A robot vacuum looks for stairs through holes in its floor, and each infrared lamp or receiver needs a cover that lets infrared through and keeps out dust and mop water. The lamp or receiver, up to 3.8 mm square, hangs from a circuit board into a black barrel. From the board's face the barrel is 6.3 x 6.7 mm at the mouth, narrows by 0.6° a side and ends 8 mm down on a shoulder; a 5.0 x 5.4 mm hole continues through the last 1.4 mm of floor. Two recesses at the mouth, 2.4 mm wide and 1.6 mm deep, give 0.45 mm of extra room beyond the longer sides' ends. The board is screwed down last. 800,000 a year.

A flat pane would need glue in a hole 5 mm wide, 800,000 times a year. I make a cup instead: its rim reaches up to the board, and the board holds it down when it is screwed on.

It is injection moulded in a dark polycarbonate that passes infrared. The outside is 6.1 x 6.5 mm at the rim with the barrel's own 0.6° taper, which leaves 0.1 mm a side, and it rests on the shoulder. The hollow is 4.1 x 4.5 mm at the mouth, so the walls are 1 mm. The hollow's upright corners are rounded to only 0.4 mm, for the largest lamp's sake: a radius of 1.2 mm would leave room for a square of only 3.6 mm at the mouth and 3.5 mm at the hollow's floor, not 3.8 mm. At 0.4 mm the lamp's corners clear by 0.14 mm at the mouth and 0.07 mm at the floor.

A 4.8 x 5.2 mm nose fills the hole in the floor, so dirt finds no deep pit to settle in. It stops 0.4 mm short of the underside, where sills slide past without scratching it. The window itself is 1.6 mm thick. The gate is on the rim's side, and its stub falls into the barrel's recess.

The part in build123d (millimetres):

```python
"""Cliff window. A cup over one lamp or receiver; the board holds it down in its barrel."""

from build123d import *

UNDER = 88  # the robot's underside; z runs downward, from the board's face at CLIFF_Z to here
DRAFT = 0.6
CLIFF_CUP = (6, 6.4)
CLIFF_Z = 78.6
CLIFF_SEAT = 86.6
CUT = Mode.SUBTRACT


def tiles(w, h, *centres, r=0, turn=0):
    with BuildSketch() as s:
        with Locations(*(centres or [(0, 0)])):
            RectangleRounded(w, h, r, rotation=turn) if r else Rectangle(w, h, rotation=turn)
    return s.sketch


def prism(sketch, z0, z1, taper=DRAFT, on=Plane.XY, r=0):
    """The sketch extruded from z0 to z1, narrowing by the draft as it goes; r rounds the edges of its far end."""
    way = on.z_dir * (1 if z1 > z0 else -1)
    start = Plane(on.origin + on.z_dir * z0, z_dir=way)
    bodies = [Solid.extrude(on.offset(z0).location * face, way * abs(z1 - z0)) for face in sketch.faces()]
    if taper:
        bodies = [b.draft([f for f in b.faces() if abs(f.normal_at().dot(way)) < 0.5], start, taper) for b in bodies]
    if r:
        bodies = [b.fillet(r, b.faces().sort_by(Axis(start.origin, way))[-1].edges()) for b in bodies]
    return Part(bodies)


def rise(sketch, z0, z1, taper=DRAFT, on=Plane.XY, within=None):
    """A drafted boss, rib or wall on the piece that is being built."""
    body = prism(sketch, z0, z1, taper, on)
    add([s for b in body.solids() for s in (b & within).solids()] if within else body)


def sink(sketch, z0, z1, taper=DRAFT, on=Plane.XY, r=0):
    """A drafted pocket or hole, from its mouth at z0; r rounds the corner at its floor."""
    add(prism(sketch, z0, z1, taper, on, r), mode=CUT)


w, h = CLIFF_CUP
with BuildPart() as p:
    rise(tiles(w + 0.1, h + 0.1, r=0.7), CLIFF_Z, CLIFF_SEAT)
    rise(tiles(w - 1.2, h - 1.2, r=0.5), CLIFF_SEAT, UNDER - 0.4, 0)
    sink(tiles(4.1, 4.5, r=0.4), CLIFF_Z, CLIFF_SEAT - 0.6)  # the corners clear a lamp 3.8 square

result = p.part
```
